At the lower end of a SCARA's 16 mm tool shaft, this piece holds the suction nozzle, or a user's gripper of up to 3 kg. The shaft has two flats at right angles, 0.5 mm deep, from 7 to 19 mm above its end. The nozzle's 10 mm stem comes up from below on the same axis to the shaft's end, and its shoulder lies 12 mm lower; an air fitting on the stem reaches up into the hollow shaft. The roll axis turns with up to 6.2 N m. With the nozzle, the tool is accelerated sideways at up to 108 m/s² when it carries a 5 g part, and at 16 m/s² with one of 30 g. Tools are changed by hand in a dry hall. Yearly need: 120.

Nozzle and shaft must share one axis, or the part would wander as the roll turns. So the 16 mm and 10 mm bores are turned in one chucking, from one bar of 6061-T6. The step between them stops on the shaft's end and sets the height.

Two M5 set screws, 13 mm above that step, press on the two flats. If they loosen a little, the holder sinks about 4 mm and then their tips catch the flats' lower ends. One M4 screw holds the nozzle's stem, so nozzles change with a single key.

The body is 40 mm across and 36 long. That gives the M5 screws 12 mm of wall, so 10 mm screws lie below the surface and catch nothing. The plain cylinder also lets a heavy gripper clamp round it, and not hang on the M4 screw. In aluminium it weighs about 0.10 kg. Holding 6.2 N m on the flats is to be tested.

The model, in CadQuery:

```python
"""Tool holder."""

import cadquery as cq

LEAD_IN = 0.5

SHAFT_D = 16
TOOL_D, TOOL_TOP, TOOL_BOTTOM, TOOL_SET_Z, NOZZLE_SET_Z = 40, 24, -12, 13, -6.5
NOZZLE_STEM = 10


def tool_holder_profile():
    r, c = TOOL_D / 2, 1
    outside = [(r - c, TOOL_BOTTOM), (r, TOOL_BOTTOM + c), (r, TOOL_TOP - c), (r - c, TOOL_TOP)]
    shaft, stem = SHAFT_D / 2, NOZZLE_STEM / 2
    return outside + [(shaft + LEAD_IN, TOOL_TOP), (shaft, TOOL_TOP - LEAD_IN), (shaft, 0), (stem, 0), (stem, TOOL_BOTTOM)]


def make_tool_holder():
    """Its bore takes the 16 mm tool shaft."""
    body = cq.Workplane("XZ").polyline(tool_holder_profile()).close().revolve(360, (0, 0, 0), (0, 1, 0))
    set_x = cq.Workplane("YZ").center(0, TOOL_SET_Z).circle(5 / 2).extrude(TOOL_D)
    set_y = cq.Workplane("XZ").center(0, TOOL_SET_Z).circle(5 / 2).extrude(-TOOL_D)
    nozzle_set = cq.Workplane("XZ").center(0, NOZZLE_SET_Z).circle(4 / 2).extrude(-TOOL_D)
    return body.cut(set_x).cut(set_y).cut(nozzle_set)


result = make_tool_holder()
```
